A heavy barbecue cart rolls at walking pace on two spoked steel wheels. Design the centre that turns on the axle.

- The axle is a fixed, greased bar of 25 mm diameter. Two washers, 60 mm across, leave 139.6 mm between them for the hub, which needs some end play.
- Six steel spokes, 12.7 mm in diameter, are welded to it square to the axle at mid-length. They are cut to suit its diameter.
- The tread's radius is 255 mm; the rim should not wobble more than 1 mm to either side through play on the axle.
- Load: 2,600 N on each wheel at worst.
- Gravel, dust and rain; greased by the owner.
- Two wheels a cart, 400 hubs a year.

At walking pace a plain greased bore is enough, which avoids bearings that dust would ruin. Drawn mild steel tube of 38.1 x 6.35 mm has a 25.4 mm bore, so it runs on the 25 mm axle as it comes, with 0.4 mm of play and no machining.

Length controls the wobble. Over 138 mm, 0.4 mm of play tilts the wheel by 0.0029 rad, or 0.7 mm at the tread; a hub half as long would double that. The length also leaves 1.6 mm of end play between the washers, and keeps the pressure to 2,600 / (25 x 138) = 0.75 MPa.

The 6.35 mm wall gives the spoke welds enough metal to keep them from burning through to the bore. The tube is sawn square and tumbled, and the bore is kept free of paint.

CAD program (CadQuery, mm):

```python
"""Wheel hub."""

import cadquery as cq

HUB_D = 38.1
HUB_WALL = 6.35
HUB_L = 138

result = (
    cq.Workplane("YZ")
    .circle(HUB_D / 2)
    .circle(HUB_D / 2 - HUB_WALL)
    .extrude(HUB_L)
)
```
